A ball screw in an exoskeleton drive runs in two angular-contact bearings, and this part holds their outer rings in the housing against a thrust of up to 5.5 kN. Measure from the screw's axis and the housing's end face. The rings are 26 mm in diameter and stand 0.2 mm proud of that face. A lock nut of 18 mm diameter turns in the middle. Four M4 button-head screws pass into the housing at x = ±15.5, y = ±9 mm. A motor can with a 44 mm bore surrounds everything, and its stator begins 8.2 mm above the face. On the -x side, motor leads pass through a channel 10.4 mm wide that starts 14.5 mm from the axis. It works dry, inside a closed drive; 400 a year.

This is a flat clamp ring, so I cut it from 3 mm 42CrMo4 sheet, hardened and tempered to a yield of 900 MPa, by laser, drill the screw holes in a jig, then tumble and blacken it.

- The 21 mm bore clears the turning lock nut by 1.5 mm all round and still covers the outer 2.5 mm of the bearing ring. That is 185 mm², or 30 MPa at 5.5 kN.
- The rings stand proud, so the plate bears on them and not on the housing, and the screws' pull really clamps the bearings.
- Each of the four screws takes about 1.4 kN of the thrust. They sit some 5 mm outside the loaded ring, so the plate bends, which is why it is steel. With the thrust spread evenly round the ring, each half of it, 2.75 kN, acts 8 mm inside its pair of screws. That puts 22 N m on the two sections of 11.2 x 3 mm beside the bore, or about 660 MPa from the thrust alone. Annealed sheet would stay bent, so it has to be hardened and tempered.
- The screws' pull bends the plate in the same way. At the usual 3 N m an M4 screw pulls about 3.75 kN, and four of them would put some 1800 MPa on those sections, which even this steel doesn't stand. So they are tightened to only 1.2 N m, with thread lock. That is 1.5 kN each and 6 kN in all, still more than the thrust, and makes about 720 MPa. The thrust adds little to it, as the plate is far softer than the rings it clamps.
- The outside is 43.4 mm, 0.3 mm clear of the can.
- A slot repeats the lead channel. It leaves 4 mm of plate beside the bore, and about 2 mm beside the two nearest screw holes. The thinnest wall, 1.5 mm, is between each screw hole and the rim.

With the screw heads on top, nearly 3 mm remains below the stator.

The part in FreeCAD (millimetres):

```python
"""Bearing retainer. z = 0 is its underside, which lies on the bearing rings, 0.2 mm above the housing's end face."""

import FreeCAD as App
import Part
from FreeCAD import Vector

RETAINER_T = 3
NOSE_SCREWS = [(x, y) for x in (-15.5, 15.5) for y in (-9, 9)]
CLEAR = {3: 3.4, 4: 4.5, 5: 5.5, 6: 6.6, 8: 9}


def rect(x0, x1, y0, y1, r):
    """A block as thick as the retainer, with its upright edges rounded."""
    block = Part.makeBox(x1 - x0, y1 - y0, RETAINER_T, Vector(x0, y0, 0))
    upright = [e for e in block.Edges if abs(e.CenterOfMass.z - RETAINER_T / 2) < 1e-6]
    return block.makeFillet(r, upright)


def holes(places, d, depth):
    """Holes up from the underside at these places."""
    return [Part.makeCylinder(d / 2, depth, Vector(x, y, 0)) for x, y in places]


part = Part.makeCylinder(21.7, RETAINER_T)
part = part.cut(Part.makeCylinder(10.5, RETAINER_T))
part = part.cut(rect(-30, -14.5, -5.2, 5.2, 3.5))
for hole in holes(NOSE_SCREWS, CLEAR[4], RETAINER_T):
    part = part.cut(hole)

result = part.removeSplitter()
Part.show(result)
```
